This is the upper outer rail in the welded frame of a rope-hung window cleaning robot, 20 a year, and it spans the 460 mm between two 20 mm square corner posts. Measured from its middle, 20 mm square tubes join it at ±105 mm from below and from behind, 20 mm round line posts stand on top at ±49 mm and lean outward by 10.5°, a propeller mount bolts to its front with M5 at ±34.5 mm, a roof sheet is riveted on top at ±100 and ±205 mm with 4 mm rivets, and a cable clip needs an M4 thread in front at 126 mm. Each line post presses down with 111 N, 65 mm behind the rail's axis, and with four times that when a line snatches; the frame hangs in rain and is anodised after welding.

A straight member with welded neighbours on three sides calls for square tube: 20 × 20 × 1.5 mm in 6061-T6, sawn to 460 mm.

Between the dividers a post's load bends it with 111 N × 56 mm = 6.2 N m. At the drilled section under a post, about 480 mm³ remain, so the stress is 13 MPa. The offset adds 7 MPa of shear. A fourfold snatch brings the two together to about 70 MPa, under the 115 MPa that the alloy keeps beside a weld.

Welding gas, anodising baths and rain must leave every hollow. Vents of 6 mm therefore pass through near both ends and under each line post, and open the underside over each divider. These are drilled first, as the welded joints cover some of them.

The propeller's bolts would crush a bare tube. Their front holes are 8.1 mm, for sleeves that stand on the inside of the back wall; the 5.5 mm bolt holes go right through. A 6 mm hole takes the clip's rivet nut.

The part in CadQuery (millimetres):

```python
"""Front high rail."""

import cadquery as cq

WIDTH = 500
TUBE, TUBE_R = 20, 1
TUBE_WALL = 1.5
TUBE_VENT, TUBE_VENT_INSET = 6, 10  # welding gas, the anodiser's baths and rain leave every hollow
DIVIDER_X = 105
RAIL_L = WIDTH - 2 * TUBE
RIVET_HOLE = 4.1
NUT_HOLE = 6
CRUSH_D = 8
CLEAR = {3: 3.4, 4: 4.5, 5: 5.5, 6: 6.6, 8: 8.4}
ROOF_RIVET_X = (-205, -100, 100, 205)
HANK_X = 126
LINE_POST_X = 49
PROP_PLATE_BOLT_X = 34.5
SIDES = (-1, 1)

top = cq.Workplane("XY", origin=(0, 0, TUBE / 2))
bottom = cq.Workplane("XY", origin=(0, 0, -TUBE / 2))
front = cq.Workplane("XZ", origin=(0, -TUBE / 2, 0))

tube = (
    cq.Workplane("YZ")
    .rect(TUBE, TUBE)
    .extrude(RAIL_L / 2, both=True)
    .edges("|X")
    .fillet(TUBE_R)
    .copyWorkplane(cq.Workplane("YZ"))
    .rect(TUBE - 2 * TUBE_WALL, TUBE - 2 * TUBE_WALL)
    .cutThruAll()
)

# drilled before welding: the vents, and what no drill reaches in the frame
tube = (
    tube.copyWorkplane(top)
    .pushPoints([(s * x, 0) for x in (RAIL_L / 2 - TUBE_VENT_INSET, LINE_POST_X) for s in SIDES])
    .hole(TUBE_VENT)
    .copyWorkplane(bottom)
    .pushPoints([(s * DIVIDER_X, 0) for s in SIDES])
    .circle(TUBE_VENT / 2)
    .cutBlind(2 * TUBE_WALL)
)

tube = (
    tube.copyWorkplane(top)
    .pushPoints([(x, 0) for x in ROOF_RIVET_X])
    .hole(RIVET_HOLE, 2 * TUBE_WALL)
    .copyWorkplane(front)
    .pushPoints([(HANK_X, 0)])
    .hole(NUT_HOLE, 2 * TUBE_WALL)
)

# for M5 bolts with a crush sleeve, which goes in from the front
tube = (
    tube.copyWorkplane(front)
    .pushPoints([(s * PROP_PLATE_BOLT_X, 0) for s in SIDES])
    .cboreHole(CLEAR[5], CRUSH_D + 0.1, 2 * TUBE_WALL)
)

result = tube
```
